- Part of a sealed robot hull: its front wall, which also holds two headlamps and a camera.
- Datum: middle of the lower edge, on the inner face.
- Side plates stand at ±148 mm. Their M4 screws enter at heights 13, 51 and 101, 4.5 mm ahead of the inner face.
- The deck lies on top at 125 mm. Two M5 screws come down at ±135, also at 4.5 mm, reach 10 mm into the plate, and may pull with 0.8 kN each.
- A nose bar lies under the lower edge. Nose bar, side plates and deck are bedded against the plate in sealant.
- Headlamps at ±101, height 76: body 27.6 mm, glass and flange 34.2 mm across and 5 mm thick together, held by an M36 × 1.5 ring from outside.
- Camera at 0, height 95: M14 × 1 barrel, 10 mm long, its lead running down inside.
- An arm drum behind the plate reaches 1 mm past the inner face, within ±10 mm, from height 70 upward.
- The hull ends 20 mm ahead of the inner face.
- IP65, knocks from obstacles. One per robot, 100 a year.

The lamps need depth and the hull needs little weight, so I mill a 20 mm plate of 6061 from both sides.

From outside, 11 mm pockets leave ribs and round bosses, 46 mm for each lamp and 26 mm for the camera. From inside, a 4 mm relief thins the panels to 5 mm. It stops short of the edges, where the wall stays 9 to 20 mm thick and the M4 and M5 threads run 4.5 mm from the inner face. The M5 threads are 12 mm deep, and the screws fill 10 mm of them. At 0.8 kN such a thread sees 800 / (π × 5 × 10) = 5 MPa.

Each lamp bore steps from the M36 thread to a seat 12 mm below the front and a 28 mm hole, so lamp, glass and ring go in from outside. The relief runs out through the top edge over ±36 mm and leaves the arm drum 3 mm of air. A groove 6 mm deep takes the camera's lead past it.

The part in build123d (millimetres):

```python
"""Front plate. Heights (y) count from the ground: the middle of the lower edge, on the inner face, lies at (0, 99, 0)."""

from math import atan2, cos, pi, sin
from build123d import *

TAP_DRILL = {2.5: 2.05, 3: 2.5, 4: 3.3, 5: 4.2, 6: 5}
HULL_END, HULL_SIDE = 368, 160  # outer faces, from the middle
SIDE_T = 12
END_T = 20
WALL_TOP = 224
END_BOTTOM = 99
INNER_SIDE, INNER_END, WALL_X = HULL_SIDE - SIDE_T, HULL_END - END_T, HULL_SIDE - SIDE_T / 2
END_POCKET, END_RELIEF = 11, 4
END_WALL_Y = INNER_END + (END_T - END_POCKET) / 2
END_SCREW_Z = (112, 150, 200)
LAMP_X, LAMP_Z, LAMP_BOSS, LAMP_THREAD, LAMP_PITCH, LAMP_SEAT = 101, 175, 46, 36, 1.5, 8
CAMERA_Z, CAMERA_BOSS, CAMERA_THREAD = 194, 26, 14
RIB_DIP_Z, RIB_DIP_X, RIB_RISE_X = 147, 30, 50
DECK_SPLIT = -212
BEAM_W = 20
ARM_PLATE_SCREWS = [(s * x, y) for s in (-1, 1) for x, y in ((135, -END_WALL_Y), (WALL_X, -325), (WALL_X, -245), (135, DECK_SPLIT - BEAM_W / 4))]
DOWN = (Align.CENTER, Align.CENTER, Align.MAX)


def facing(points, way):
    """A place at each point, its z along way."""
    return [Location(Plane(origin=p, z_dir=way)) for p in points]


def on_top(points, z):
    return [Pos(x, y, z) for x, y in points]


def drilled(places, d, depth):
    with Locations(*places):
        Cylinder(d / 2, depth, align=DOWN, mode=Mode.SUBTRACT)


def tapped(places, size, depth):
    """A blind metric thread, drilled three pitches deeper."""
    drilled(places, size, depth)
    drilled(places, TAP_DRILL[size], depth + 3 * (size - TAP_DRILL[size]))


def slab(xs, ys, zs, mode=Mode.ADD):
    with Locations((sum(xs) / 2, sum(ys) / 2, sum(zs) / 2)):
        Box(*(abs(b - a) for a, b in (xs, ys, zs)), mode=mode)


def outline(corners, plane=Plane.XY, radius=0):
    """A closed polygon as a sketch on the plane, its corners rounded if a radius is given."""
    area = sum(a[0] * b[1] - a[1] * b[0] for a, b in zip(corners, [*corners[1:], corners[0]]))
    with BuildSketch(plane) as sketch:
        Polygon(*(corners if area > 0 else corners[::-1]), align=None)
        if radius:
            fillet(sketch.vertices(), radius)
    return sketch.sketch


def oblong(xs, ys, plane=Plane.XY, radius=0):
    return outline([(xs[0], ys[0]), (xs[1], ys[0]), (xs[1], ys[1]), (xs[0], ys[1])], plane, radius)


def strip(points, width):
    """The corners of a rib of this width along a line of points."""
    ways = [atan2(b[1] - a[1], b[0] - a[0]) for a, b in zip(points, points[1:])]
    mitres = [((a + b) / 2 + pi / 2, width / 2 / cos((b - a) / 2)) for a, b in zip([ways[0], *ways], [*ways, ways[-1]])]
    left, right = ([(x + s * r * cos(a), y + s * r * sin(a)) for (x, y), (a, r) in zip(points, mitres)] for s in (1, -1))
    return right + left[::-1]


def panels(plane, xs, ys, ribs, radius, bosses=()):
    """The pockets that ribs (points, width) and round bosses (x, y, d) leave in a rectangle, their corners rounded for the cutter."""
    with BuildSketch() as sketch:
        with Locations((sum(xs) / 2, sum(ys) / 2)):
            Rectangle(xs[1] - xs[0], ys[1] - ys[0])
        for points, width in ribs:
            add(outline(strip(points, width)), mode=Mode.SUBTRACT)
        for x, y, d in bosses:
            with Locations((x, y)):
                Circle(d / 2, mode=Mode.SUBTRACT)
    return plane * Sketch([Face(field.outer_wire().offset_2d(-radius).offset_2d(radius)) for field in sketch.faces()])


def end_plate():
    """The ribbed blank of both ends: x across, y up, z outward from the inner face."""
    reach = INNER_SIDE + 10
    ribs = [([(-reach, LAMP_Z), (-RIB_RISE_X, LAMP_Z), (-RIB_DIP_X, RIB_DIP_Z), (RIB_DIP_X, RIB_DIP_Z), (RIB_RISE_X, LAMP_Z), (reach, LAMP_Z)], 4),
            ([(0, END_BOTTOM), (0, CAMERA_Z)], 6), ([(0, CAMERA_Z), (0, WALL_TOP)], CAMERA_BOSS - 0.2), *(([(x, END_BOTTOM), (x, WALL_TOP)], 4) for x in (-LAMP_X, LAMP_X))]
    bosses = [(-LAMP_X, LAMP_Z, LAMP_BOSS), (LAMP_X, LAMP_Z, LAMP_BOSS), (0, CAMERA_Z, CAMERA_BOSS)]
    with BuildPart() as plate:
        slab((-INNER_SIDE, INNER_SIDE), (END_BOTTOM, WALL_TOP), (0, END_T))
        extrude(panels(Plane.XY.offset(END_T), (4 - INNER_SIDE, INNER_SIDE - 4), (END_BOTTOM + 6, WALL_TOP - 11), ribs, 3, bosses), -END_POCKET, mode=Mode.SUBTRACT)
        drilled(on_top([(0, CAMERA_Z)], END_T), CAMERA_THREAD, END_T)  # M14 x 1
        extrude(oblong((-128, 128), (END_BOTTOM + 8, WALL_TOP - 14), radius=8), END_RELIEF, mode=Mode.SUBTRACT)
        for s in (-1, 1):
            tapped(facing([(s * INNER_SIDE, z, END_WALL_Y - INNER_END) for z in END_SCREW_Z], (s, 0, 0)), 4, 10)
    return plate.part


with BuildPart() as plate:
    add(end_plate())
    lamps = on_top([(-LAMP_X, LAMP_Z), (LAMP_X, LAMP_Z)], END_T)
    drilled(lamps, LAMP_THREAD, END_T - LAMP_SEAT - 3)
    drilled(lamps, LAMP_THREAD - LAMP_PITCH, END_T - LAMP_SEAT)
    drilled(lamps, 28, END_T)
    extrude(oblong((-36, 36), (CAMERA_Z - 20, WALL_TOP + 20), radius=8), END_RELIEF, mode=Mode.SUBTRACT)  # room for the waist drum
    extrude(oblong((-4, 4), (CAMERA_Z - 40, CAMERA_Z + 4), radius=3.5), END_RELIEF + 2, mode=Mode.SUBTRACT)  # for the camera's lead
    tapped(facing([(x, WALL_TOP, -y - INNER_END) for x, y in ARM_PLATE_SCREWS if y == -END_WALL_Y], (0, 1, 0)), 5, 12)

result = plate.part
```
